Dusty air must not slip round the filter in a small vacuum cleaner's bin. The filter sits in a frame of 76 × 46 mm with a rim 1.6 mm wide, which is wedged 1.35 mm in front of the bin's flat back wall. That gap has to be sealed all round. In the wall is the outlet to the fan, 63 × 11 mm, centred across the frame, with its upper edge 19.3 mm above the frame's middle; it must stay open. The pressure across the seal is at most 1.5 kPa. Users take the filter out often and push it back by hand, so it can't need much force. Yearly quantity: 100,000.

With so little pressure and a hand to push it home, soft foam is enough, die cut as one closed frame so that there is no joint to leak.

The sheet is 2 mm thick and is squeezed to 1.35, about a third. That takes up small errors in wall and frame. Only the foam that lies on the frame's rim is squeezed, about 370 mm² with its round corners. At 4 kPa it pushes back with 1.5 N, which the wedge gives easily.

The outside follows the frame, 76 × 46 mm. The band is 3 mm wide, more than the rim, so it is strong enough to handle and to glue on. It can't be much wider: its opening of 70 × 40 mm clears the outlet's upper edge by only 0.7 mm.

The part in CadQuery (millimetres):

```python
"""Filter gasket."""

import cadquery as cq

FILTER = (76.0, 46.0, 11.0)
FILTER_SEAL_T = 2.0
FILTER_SEAL_W = 3.0

FILTER_SEAL = (FILTER[0] - 2 * FILTER_SEAL_W, FILTER[1] - 2 * FILTER_SEAL_W)
size = FILTER_SEAL
radius = 0.5
width = FILTER_SEAL_W
thickness = FILTER_SEAL_T

opening = cq.Workplane("XY").rect(*size).extrude(thickness).edges("|Z").fillet(radius)

frame = (
    cq.Workplane("XY")
    .rect(size[0] + 2 * width, size[1] + 2 * width)
    .extrude(thickness)
    .edges("|Z")
    .fillet(radius + width)
    .cut(opening)
)

result = frame
```
